- Carries a mobile robot's two charging contacts under its belly and insulates them from the steel frame.
- Datum: centre of the block, x along the robot.
- Frame above: steel plate with an opening 62 mm (x) by 66 mm (y), and M5 threads on a 92 mm square.
- Contacts below: two copper bars, 70 x 20 x 4 mm, lengthwise at y = ±22, each with M5 screws at x = ±20 and nuts above the block.
- A brass hexagon post, 8 mm across flats, is screwed to the middle of each bar and carries the cable upward.
- 40 A at up to 30 V. The dock's sprung contacts wipe lengthwise along the bars.
- Wet floors, warm joints.
- Quantity: 40 a year.

The block must insulate, stay flat under screws and tolerate a warm joint. Phenolic laminate does that without the creep of a softer thermoplastic. At forty a year I mill the outline and holes from 6 mm sheet.

It is 110 mm square, so it laps the frame's opening by at least 22 mm all round and gives the 92 mm screw pattern 9 mm of edge. Those four screws touch the frame, so they must stay out of the dock's path: their heads end 41 mm from the centre line, and the copper ends at 32 mm.

The current path must not depend on plastic staying tight. Each brass post therefore passes through a 12 mm hole and stands on the copper itself, with more than 1 mm of air round its corners. The screws that do clamp the laminate only hold the bars and the block in place.

CAD program (CadQuery, mm):

```python
"""Charge block. The origin is the middle of its top face, which lies against the frame; the block reaches down from there."""

import cadquery as cq

CHARGE_L = 110
CHARGE_W = 110
CHARGE_T = 6
CHARGE_R = 6
CONTACT_Y = 22
CONTACT_PITCH = 40
CHARGE_PITCH = 92
TERMINAL_HOLE = 12
CLEAR = {3: 3.4, 4: 4.5, 5: 5.5, 6: 6.6, 8: 9}

block = (
    cq.Workplane("XY")
    .rect(CHARGE_L, CHARGE_W)
    .extrude(-CHARGE_T)
    .edges("|Z")
    .fillet(CHARGE_R)
    # tapped into the frame, so they stand outside the tracks that the dock's contacts wipe
    .rarray(CHARGE_PITCH, CHARGE_PITCH, 2, 2)
    .hole(CLEAR[5])
    .rarray(CONTACT_PITCH, 2 * CONTACT_Y, 2, 2)
    .hole(CLEAR[5])
    # each terminal stands on the copper itself, and clamps no plastic
    .pushPoints([(0, CONTACT_Y), (0, -CONTACT_Y)])
    .hole(TERMINAL_HOLE)
)

result = block
```
